- A recess in a robot's tail that takes the nose of its charging dock.
- Datum: outer face of the tail at 307 mm height, on the middle plane. The tail leans 2.5 degrees and its skin is 3 mm thick; this part is bonded inside it.
- Mouth in the tail: 470 × 98 mm, 8 mm corners.
- Dock nose: 400 × 70 mm, reaching up to 48 mm in.
- Contacts: two copper strips 76 × 18 mm on the floor, 105 mm either side, centred about 17 mm in. Each has two M5 screws 52 mm apart and a tab, 12 mm wide, that goes down through the floor about 14 mm further in than the strip's middle.
- Behind: two stays with M6 threads, 172 mm either side at 300 mm height, about 73 mm in. A key switch, 125 mm to the right at 297 mm, must be reached through the recess.
- Rain; 100 a year.

A box 470 mm wide and closed on five sides is a natural thermoforming, and ASA bonds to the tail and insulates the contacts. The walls are drawn 3 mm, but the sheet thins as it is formed. The back and sides have some 1170 cm² against the mouth's 460 cm², so in a female mould 3 mm sheet would leave only 1.2 mm on average. The bay is formed over a male mould, so that the inside stays true. There the back touches first and keeps nearly the whole thickness, while the sides also draw on the sheet round the mouth. With the sheet gripped 70 mm outside the mouth, some 1030 cm² of it stretches over the 1730 cm² of sides and surround, and comes out at about 60%. So it takes 6 mm sheet, which leaves the sides some 3.5 mm on average. The back must then be milled to 3 mm where it meets the stays, which stand only 3 mm behind its face.

The sides taper 3 degrees so that the panel leaves its mould. Since the tail leans 2.5 degrees, the floor ends up rising half a degree inward: the contacts lie almost level and rain runs out.

The back is upright, about 70 mm in from the tail's face, which leaves some 20 mm beyond the dock's nose for screw heads. There it is about 463 × 91 mm, still ample for the nose.

A 9 mm flange all round gives the bond to the tail. Two 6.6 mm holes fix the back to the stays, so the dock's push doesn't hang on glue alone. A 56 mm hole lets fingers reach the switch key, and 14 mm holes pass the contacts' tabs.

The model, in build123d:

```python
"""Bay.

The origin is on the tail's inner face, 3 mm in from the brief's datum; x points to the robot's right, y down and z into the robot.
The constants give places in the robot's own frame: X forward, Y left, Z up.
"""

import math
from collections import namedtuple
from build123d import *

CLEAR = {3: 3.4, 4: 4.5, 5: 5.5, 6: 6.6, 8: 9, 10: 11}
SKIN = 3
DRAFT = 2.5
TAIL_X = -517
TAIL_KNEE_Z = 371
BAY_W, BAY_H, BAY_Z, BAY_BACK_X, BAY_R, BAY_FLANGE, BAY_TAPER = 470, 98, 307, -450, 8, 9, 3
CONTACT_Y = 105
CONTACT_X = -503
CONTACT_W = 18
CONTACT_T = 1.9
CONTACT_HOLES = 52
TAB_NECK = 2
TAB_WAY_D = 14
SWITCH_WAY_D = 56
BAY_SCREW_Z = 300
STAY_Y = 172
SWITCH_AT = (-125, 297)
X = Vector(1, 0, 0)
Z = Vector(0, 0, 1)
ON_FLOOR = (Align.CENTER, Align.CENTER, Align.MIN)


def sin(degrees):
    return math.sin(math.radians(degrees))


def cos(degrees):
    return math.cos(math.radians(degrees))


def on(at, way, across=None):
    """A place whose z points that way."""
    return Location(Plane(at, x_dir=across, z_dir=way))


Bore = namedtuple("Bore", "at along d depth blind tap thread sink ream", defaults=(False, 0, 0, 0, False))


def plain(d, at, along, depth, blind=False):
    return Bore(Vector(at), Vector(along), d, depth, blind)


def drill(bores):
    """Cuts the holes in the part being built."""
    for d, depth, blind, tap, thread, sink in dict.fromkeys(b[2:8] for b in bores):
        with BuildPart(mode=Mode.PRIVATE) as tool:
            Cylinder(d / 2, depth, align=ON_FLOOR)
            if tap:
                Cylinder(tap / 2, thread, align=ON_FLOOR)
            if sink:
                Cone(sink / 2, d / 2, (sink - d) / 2, align=ON_FLOOR)
            if blind:
                with Locations((0, 0, depth)):
                    Cone(d / 2, 0, 0.3 * d, align=ON_FLOOR)
        with Locations(*[on(b.at, b.along) for b in bores if b[2:8] == (d, depth, blind, tap, thread, sink)]):
            add(tool.part, mode=Mode.SUBTRACT)


def gable(x, z, lean, way):
    return Plane((x, 0, z), z_dir=(way * cos(lean), 0, sin(lean)))


TAIL = gable(TAIL_X, TAIL_KNEE_Z, DRAFT, -1)


def spot(plane, side=1, x=None, y=None, z=None):
    """A place on a facet, given two of its coordinates; its z points out and its x lies level. Side -1 is the mirror image."""
    given = [x, y, z]
    k, n = given.index(None), plane.z_dir
    given[k] = 0
    given[k] = (plane.origin - Vector(given)).dot(n) / tuple(n)[k]
    out = Vector(n.X, side * n.Y, n.Z)
    return on((given[0], side * given[1], given[2]), out, Z.cross(out))


SIDES = (-1, 1)
BAY = spot(TAIL, y=0, z=BAY_Z)
BAY_FRAME = BAY * Location((0, 0, -SKIN), (180, 0, 0))


def through(place, d, at=(0, 0)):
    """A hole through the skin at a place."""
    mouth = Plane(place * Location((*at, 0)))
    return plain(d, mouth.origin + mouth.z_dir, -mouth.z_dir, SKIN + 2)


def in_bay(place):
    return BAY_FRAME.inverse() * place


BAY_SCREWS = [on((BAY_BACK_X, s * STAY_Y, BAY_SCREW_Z), -X) for s in SIDES]
CONTACTS = [BAY_FRAME * Location((s * CONTACT_Y, BAY_H / 2, 0), (90 + BAY_TAPER, 0, 0)) * Location((0, CONTACT_X - TAIL_X, 0)) for s in SIDES]
TAB_Y = CONTACT_W / 2 + TAB_NECK + CONTACT_T  # the tab's rear face


def bay_body(grow=0):
    """The recess for the charging dock; z runs into the robot."""
    back = Plane(in_bay(Plane.YZ.offset(BAY_BACK_X + grow).location))
    with BuildPart() as body:
        with BuildSketch():
            RectangleRounded(BAY_W + 2 * grow, BAY_H + 2 * grow, BAY_R + grow)
        extrude(amount=80, taper=BAY_TAPER)
        split(bisect_by=back, keep=Keep.BOTTOM)
        fillet(body.faces().sort_by(Axis.Z)[-1].edges(), SKIN + grow)
    return body.part


def bay_holes():
    holes = [through(in_bay(p), CLEAR[6]) for p in BAY_SCREWS] + [through(in_bay(on((BAY_BACK_X, *SWITCH_AT), -X)), SWITCH_WAY_D)]
    holes += [through(in_bay(p), TAB_WAY_D, (0, TAB_Y)) for p in CONTACTS]
    return holes + [through(in_bay(p), CLEAR[5], (s * CONTACT_HOLES / 2, 0)) for p in CONTACTS for s in SIDES]


with BuildPart() as bay:
    Box(BAY_W + 2 * BAY_FLANGE, BAY_H + 2 * BAY_FLANGE, SKIN, align=ON_FLOOR)
    add(bay_body(SKIN))
    add(bay_body(), mode=Mode.SUBTRACT)
    drill(bay_holes())

result = bay.part
```
